- Gives a place for balancing weights at the front end of a servo rotor.
- Shaft: steel, seat 52.06 mm across, from a 56 mm collar to the rotor core, 10 mm away. It arrives from the rear, over a 50.06 seat 192.5 long.
- The finished rotor passes through a 96 mm stator bore.
- Must correct up to 220 g mm in any direction, in small steps, on a balancing machine. Weights can be moved again.
- 4,600 rpm; the shaft and everything on it get hot together.
- No key or screw in the shaft, which would itself unbalance the rotor.
- One a motor, 4,000 a year.

The ring has to stay tight on a hot steel shaft, so it is steel too, C45. Aluminium would grow away from the seat.

- The bore is 52, a 0.06 shrink fit. Heated to 250 °C it opens by about 0.14 and slides on. It also clears the 50.06 seat by nearly 1 mm a side, so it cannot seize on the way.
- It fills the 10 mm between collar and core.
- Sixteen M6 holes go through on a radius of 34. Grub screws serve as weights, so they can be moved. A 10 mm screw weighs about 1.45 g, or 49 g mm. Eight in a half circle add up to 5.1 × 49 = 250 g mm.
- The outside is 80, which leaves 3 mm of steel beyond the threads and clears the stator bore by 8.
- It is turned, drilled and tapped, with 0.5 chamfers to start it on the shaft.

CAD program (CadQuery, mm):

```python
"""Front balance ring."""

import cadquery as cq

LEAD_IN = 0.5
BALANCE_D = 80  # steel, so that the rings stay tight on the hot shaft
BALANCE_T = 10
FRONT_RING_BORE = 52  # it passes the core's seat with play
BALANCE_HOLES = (16, 34, 6)  # tapped, for locked grub screws as weights, 250 g mm a ring: count, radius, thread
bore = FRONT_RING_BORE

count, radius, thread = BALANCE_HOLES
ring = (
    cq.Workplane("XY")
    .circle(BALANCE_D / 2)
    .circle(bore / 2)
    .extrude(BALANCE_T)
    .edges("%CIRCLE")
    .chamfer(LEAD_IN)
    .faces(">Z")
    .workplane(origin=(0, 0, 0))
    .polarArray(radius, 0, 360, count)
    .hole(thread)
)

result = ring
```
